A wheel motor is built from a loose rotor and stator, and this shaft joins rotor, reducer, brake and encoder. Positions are from the floor of the reducer's socket.

- Reducer socket: bore 19, keyed, mouth at 42.
- Ball bearings 25 x 52 x 15: at 48 to 63 and 136 to 151.
- Rotor: bore 35, 44 long, at 86 to 130, pressed on.
- Brake hub: bore 19, keyed, at 159 to 189.
- Encoder: bore 10, at 210 to 222; the space ends at 223.
- Keys: 6 x 6 x 25, centred at 20 and 175.
- The rotor and the far bearing go on from the encoder's end, the near bearing from the reducer's.
- Torque 16 Nm, 32 at peak; the brake adds 23 Nm when it holds. 2,400 rpm, reversing.
- 24 a year.

Everything sits on one axis, so the shaft is turned from 42CrMo4 and steps down both ways from a 42 mm collar beside the rotor. Each piece then slides over smaller diameters to its own seat, in the order asked for.

The rotor's seat is 35.04 mm, a press fit that carries the torque, and the rotor stops against the collar. The bearing seats are 25.01 and end at 32 mm shoulders. Both keyed ends are 19 mm, a hair under for sliding, and each has a milled keyway 3.5 mm deep. The encoder's end is 10 mm.

The weakest place is the keyed end at the reducer, which takes motor and brake together. Counting only the 15.5 mm left beside the keyway, 55 Nm gives 75 MPa in shear, modest for this steel even with reversals. The shaft is 220 mm long: it starts 2 mm above the socket's floor and stops 1 mm short of the end of the encoder's space. All seat edges are chamfered to lead the parts on.

The 24 mm step ahead of the near bearing starts at 44. At 42, exactly at the socket's mouth, it would have no clearance, and any error in length would press the shaft against the reducer. At 44 it leaves 2 mm there, as at the floor, and still leads on to the bearing at 48.

The model, in CadQuery:

```python
"""Motor shaft. z runs from the reducer to the encoder; the floor of the reducer's socket is at z = 30."""

import cadquery as cq


def section(profile):
    """The half section of a round piece, from (diameter, z)."""
    return cq.Workplane("XZ").polyline([(d / 2, z) for d, z in profile]).close()


STACK_FROM = 116
STACK_TO = 160
SHIELD_END = 187
FRONT_BEARING = 78
REAR_BEARING = 166
BRAKE_FROM = SHIELD_END + 2  # 2 mm for the steel friction plate between the motor's end shield and the brake
BRAKE_END = BRAKE_FROM + 48
SHAFT_END = BRAKE_END + 15
KEYED_D, KEY, KEY_L, KEY_DEEP, KEYS = 19, 6, 25, 3.5, (50, 205)  # DIN 6885, 6 x 6 x 25
SHAFT_FRONT = [(KEYED_D - 2, 32), (KEYED_D - 0.01, 33), (KEYED_D - 0.01, 74), (24, 74), (25.01, 75), (25.01, FRONT_BEARING + 15), (32, FRONT_BEARING + 15), (32, 106), (42, 106), (42, STACK_FROM)]  # the step at 74 stands 2 mm clear of the socket's mouth
SHAFT_REAR = [(9, SHAFT_END), (9.97, SHAFT_END - 0.5), (9.97, 230), (KEYED_D - 2, 230), (KEYED_D - 0.01, 229), (KEYED_D - 0.01, 184), (24, 184), (25.01, 183), (25.01, REAR_BEARING), (32, REAR_BEARING), (32, STACK_TO + 2), (34, STACK_TO + 2), (35.04, STACK_TO), (35.04, STACK_FROM), (42, STACK_FROM)]


def make_motor_shaft():
    shaft = section([(0, SHAFT_FRONT[0][1]), *SHAFT_FRONT, *SHAFT_REAR[-2::-1], (0, SHAFT_REAR[0][1])]).revolve(360, (0, 0), (0, 1))
    keyways = (
        cq.Workplane("ZX")
        .workplane(offset=KEYED_D / 2 - KEY_DEEP)
        .pushPoints([(z, 0) for z in KEYS])
        .slot2D(KEY_L, KEY)
        .extrude(KEY)
    )
    return shaft.cut(keyways)


result = make_motor_shaft()
```
